- Light rib that keeps a drone wing's shape, 215 mm out from its root.
- Datum: the wing's nose at the root; positions are aft / above the chord line, in mm.
- The skins' inside here runs from 12 to 365 mm aft and is up to 49 mm high.
- Three tubes pass: 32 mm at 121.7 / 15.3, 18 mm at 220.8 / 12.5 and 22 mm at 167 / 10. They must slide as the skins grow and shrink. The first two lie 1.2° off square.
- A bundle of leads, up to 17 mm across, passes at 194 / 14.
- Four 1.5 mm webs cross at 90, 142, 182 and 236 mm. They come from above, with 7 mm of web left over the rib.
- A strip behind the nose seam is 10 mm deep and reaches 22 mm aft.
- Lift at 3 g: about 60 N.
- Make 240 a year.

At 60 N the rib is hardly loaded: on the largest tube it bears with 60 / (32 x 3) = 0.6 MPa. So 3 mm plywood is enough, and the laser cuts everything in one pass.

Its edge follows both skins with 0.1 mm for glue. The front is cut square behind the nose strip. At the rear it stops where less than about 3.5 mm of height is left.

The tube holes have 0.15 mm of play, plus a little for the two tubes that lie off square, so none of them binds when the skins move. The leads get a 20 mm hole.

Four notches in the top edge, 2.25 mm wide and 7.5 mm deep, take the webs' bridges. Three lightening holes of 18 to 24 mm fill the free places ahead of and behind the tubes.

CAD program (OpenSCAD, mm):

```openscad
// Wing rib A of the left wing, in its place in the drone: x out to the left, y aft from the drone's nose, z up from the floor.
//
// The brief's datum, the wing's nose at the root, lies at (161, 528, 323). From there the wing rises outward by 1.2 degrees and falls aft by 1.3.

$fn = 96;

UPPER = 1;
LOWER = -1;
SKIN = 0.95;
GLUE = 0.1;
LIP = 0.5;

WING = [[0, 0, 371, 52], [1460, 77, 338, 31]];  // x, leading edge, trailing edge, thickness inside the skins
CAMBER = 0.04;  // NACA 4414 to 4412
WING_AT = [161, 528, 323];
DIHEDRAL = 1.2;
INCIDENCE = 1.3;
MAIN_JOINER = [650, 340, 30];  // y, z, diameter
REAR_JOINER = [749, 335, 16];
SPAR_TUBE = [167, 10, 22];
WING_PLUG_Y = 722;
RIB = 3;
WEBS = [90, 142, 182, 236];
WEB_BRIDGE = 7;
NOSE_STRIP_DEPTH = 10;  // the strip behind the leading edge's seam
RIB_X = 215;
LIGHTENED = [40, 70, 260];
LEAD_HOLE_D = 20;

// The row at any place along the span.
function between(rows, at) =
    rows[0] + (rows[1] - rows[0]) * (at - rows[0][0]) / (rows[1][0] - rows[0][0]);

// A NACA four-digit section of chord 1.
function ordinate(u, thickness, camber, side) =
    let (half = 5 * thickness * (0.2969 * sqrt(u) - 0.126 * u - 0.3516 * pow(u, 2) + 0.2843 * pow(u, 3) - 0.1036 * pow(u, 4)))
    camber * (u < 0.4 ? (0.8 * u - u * u) / 0.16 : (0.2 + 0.8 * u - u * u) / 0.36) + side * half;

// Leading edge, trailing edge and thickness over chord, inside the skins.
function panel_row(x) =
    let (row = between(WING, x), lead = row[1] + SKIN, trail = row[2] - SKIN - LIP)
    [lead, trail, row[3] / (trail - lead)];

// The height of a skin's inner face.
function panel_z(x, y, side) =
    let (row = panel_row(x), chord = row[1] - row[0], u = min(max((y - row[0]) / chord, 0), 1))
    chord * ordinate(u, row[2], CAMBER, side) + side * LIP * u;

// Where a line along the product's x crosses the rib, in its sketch.
function in_rib(y, z) =
    let (v = y - WING_AT[1], w = (z - WING_AT[2]) / cos(DIHEDRAL) - RIB_X * tan(DIHEDRAL))
    [v * cos(INCIDENCE) - w * sin(INCIDENCE), v * sin(INCIDENCE) + w * cos(INCIDENCE)];

// The hole that lets a tube through the rib at a slant.
function tube_hole(d, slant = 0) = d / cos(slant) + RIB * tan(slant) + 0.15;

// The derivatives at the points of a smooth cubic spline, from those at its ends.
function spline_ways(points, first, last, c = 0, k = 0) =
    k == len(points) - 2 ? [first - c * last, last] :
    let (
        next_c = 1 / (4 - c),
        next = (3 * (points[k + 2] - points[k]) - first) * next_c,
        rest = spline_ways(points, next, last, next_c, k + 1)
    )
    concat([first - c * rest[0]], rest);

function curve(points, first, last, steps = 16) =
    let (ways = spline_ways(points, first, last), n = len(points))
    [
        for (k = [0 : n - 2], i = [0 : steps - 1])
            let (t = i / steps)
            (1 + 2 * t) * pow(1 - t, 2) * points[k] + t * pow(1 - t, 2) * ways[k]
                + t * t * (3 - 2 * t) * points[k + 1] + t * t * (t - 1) * ways[k + 1],
        points[n - 1]
    ];

// The direction in which a curve through the points ends.
function end_way(points) =
    let (n = len(points))
    (points[n - 3] - 4 * points[n - 2] + 3 * points[n - 1]) / 2;

// The rib's edge clears the skin on both faces of the plywood.
function height(y, side) =
    side * (min([for (face = [-1, 1]) side * panel_z(RIB_X + face * RIB / 2, y, side)]) - GLUE);

// The rib ends where it gets too thin.
function rib_end(y) =
    height(y + 1, UPPER) - height(y + 1, LOWER) > 3.5 ? rib_end(y + 1) : y;

// A rib inside both skins, from the nose to where it gets too thin.
module rib_outline() {
    nose = panel_row(RIB_X + RIB / 2)[0] + 0.6;
    end = rib_end(nose + 30);
    ys = [for (k = [1 : 12]) nose + (end - nose) * (1 - cos(k * 7.5))];
    top = concat([[nose, 0]], [for (y = ys) [y, height(y, UPPER)]]);
    under = concat([[nose, 0]], [for (y = ys) [y, height(y, LOWER)]]);
    rise = [0, (top[1][1] - under[1][1]) / 2];
    top_curve = curve(top, rise, end_way(top));
    under_curve = curve(under, -rise, end_way(under));
    polygon(concat(top_curve, [for (i = [len(under_curve) - 1 : -1 : 1]) under_curve[i]]));
}

module hole(at, d) {
    translate(at) circle(d = d);
}

module tube_holes() {
    for (joiner = [MAIN_JOINER, REAR_JOINER])
        hole(in_rib(joiner[0], joiner[1]), tube_hole(joiner[2] + 2, DIHEDRAL));
    hole([SPAR_TUBE[0], SPAR_TUBE[1]], tube_hole(SPAR_TUBE[2]));
}

module lightening_holes() {
    for (y = LIGHTENED) {
        top = panel_z(RIB_X, y, UPPER);
        under = panel_z(RIB_X, y, LOWER);
        hole([y, (top + under) / 2], min(round(top - under - 12), 24));
    }
}

module lead_hole() {
    y = WING_PLUG_Y - WING_AT[1];
    hole([y, (panel_z(RIB_X, y, UPPER) + panel_z(RIB_X, y, LOWER)) / 2], LEAD_HOLE_D);
}

module notches() {
    for (y = WEBS)
        translate([y, panel_z(RIB_X, y, UPPER)])
            square([0.75 * RIB, 2 * WEB_BRIDGE + 1], center = true);

    // the nose strip runs along the swept leading edge
    sweep = atan2(WING[1][1] - WING[0][1], WING[1][0] - WING[0][0]);
    nose = panel_row(RIB_X + RIB / 2)[0] + (NOSE_STRIP_DEPTH + 0.4) / cos(sweep);
    translate([nose - 20, 0]) square([40, 80], center = true);
}

// A plywood rib with the holes for the panel's tubes, the notches for its webs and nose strip, and the lightening holes.
module rib() {
    rotate([90, 0, 90])
        linear_extrude(height = RIB, center = true)
            difference() {
                rib_outline();
                tube_holes();
                lightening_holes();
                lead_hole();
                notches();
            }
}

translate(WING_AT)
    rotate([0, -DIHEDRAL, 0])
        rotate([-INCIDENCE, 0, 0])
            translate([RIB_X, 0, 0])
                rib();
```
